One bar in the bottom edge of a window sash moves both locking pins together. Positions in mm along the bar, from its middle at mid-travel.
- Travel: 8.35 either way.
- Drive: a rack's lug, 8 long and 6.6 wide, at 0.
- Pins: at -330 and +330, with riveted tails 4.5 in diameter.
- Fixed things that pass through the bar: gearbox posts, 8 long and 5 wide, at -23.5 and +23.5; 3.5 screws at -200, -60, +60 and +200.
- Groove: 12.4 wide, 4 deep behind the faceplate, reaching 361 each way.
- Load: 300 N in use, 941 N if a pin jams and the lever is forced.
- Some damp. 5,000 a year.

Everything this part needs is a hole in a flat strip, so it is pierced and blanked from S355 steel and zinc plated.

The strip is 12 mm wide, to run in the groove with 0.2 mm on each side, and 2.5 mm thick. At 690 mm long it reaches 15 mm past each pin and keeps clear of the groove's ends at full travel.

The lug's window has 0.2 mm of play in all, so little of the lever's turn is lost. It leaves 2.6 mm of steel on each side, the thinnest place: 941 N over 13 mm² is 72 MPa, against a yield of 355.

The slots for the posts are 27.7 mm long, which leaves 1.5 mm spare at each end of travel. Those for the screws are 21.7 mm long and leave 0.75 mm. The bar therefore never acts as the stop. The pins are riveted into 4.6 mm holes.

The model, in FreeCAD:

```python
"""Sliding bar."""

from math import radians

import FreeCAD as App
import Part
from FreeCAD import Vector

MODULE = 1.25
TEETH = 17
GEAR_W = 6.6
TURN = 90
PITCH_R = MODULE * TEETH / 2
TRAVEL = PITCH_R * radians(TURN)
LUG_L = 8
POST_X = (-23.5, 23.5)
POST_L = 8
POST_W = 5
PLAY = 0.2
PLATE_SCREWS = (-385, -200, -60, 60, 200, 385)
BAR_L, BAR_W, BAR_T, PIN_X = 690, 12, 2.5, (-330, 330)
PIN = dict(head=(11, 2), shoulder=(7, 11.6), tail=(4.5, BAR_T), upset=(6.5, 1))  # diameter, length
CLEAR_D = 4


def block(x, length, width):
    return Part.makeBox(length, width, BAR_T, Vector(x - length / 2, -width / 2, 0))


def slot(x, length, width):
    r = width / 2
    x1 = x - length / 2 + r
    x2 = x + length / 2 - r
    wire = Part.Wire([
        Part.LineSegment(Vector(x1, -r, 0), Vector(x2, -r, 0)).toShape(),
        Part.Arc(Vector(x2, -r, 0), Vector(x2 + r, 0, 0), Vector(x2, r, 0)).toShape(),
        Part.LineSegment(Vector(x2, r, 0), Vector(x1, r, 0)).toShape(),
        Part.Arc(Vector(x1, r, 0), Vector(x1 - r, 0, 0), Vector(x1, -r, 0)).toShape(),
    ])
    return Part.Face(wire).extrude(Vector(0, 0, BAR_T))


post_slots = []
for x in POST_X:
    post_slot = block(x, POST_L + TRAVEL + 3, POST_W + 2 * PLAY)
    upright = [e for e in post_slot.Edges if e.BoundBox.ZLength > BAR_T / 2]
    post_slots.append(post_slot.makeFillet(1, upright))

cutters = [block(0, LUG_L + PLAY, GEAR_W + PLAY)]
cutters += [slot(x, TRAVEL + 1 + CLEAR_D, CLEAR_D) for x in PLATE_SCREWS[1:-1]]
cutters += [Part.makeCylinder(PIN["tail"][0] / 2 + 0.05, BAR_T, Vector(x, 0, 0)) for x in PIN_X]
cutters += post_slots

bar = slot(0, BAR_L, BAR_W).cut(cutters)

result = bar
Part.show(result)
```
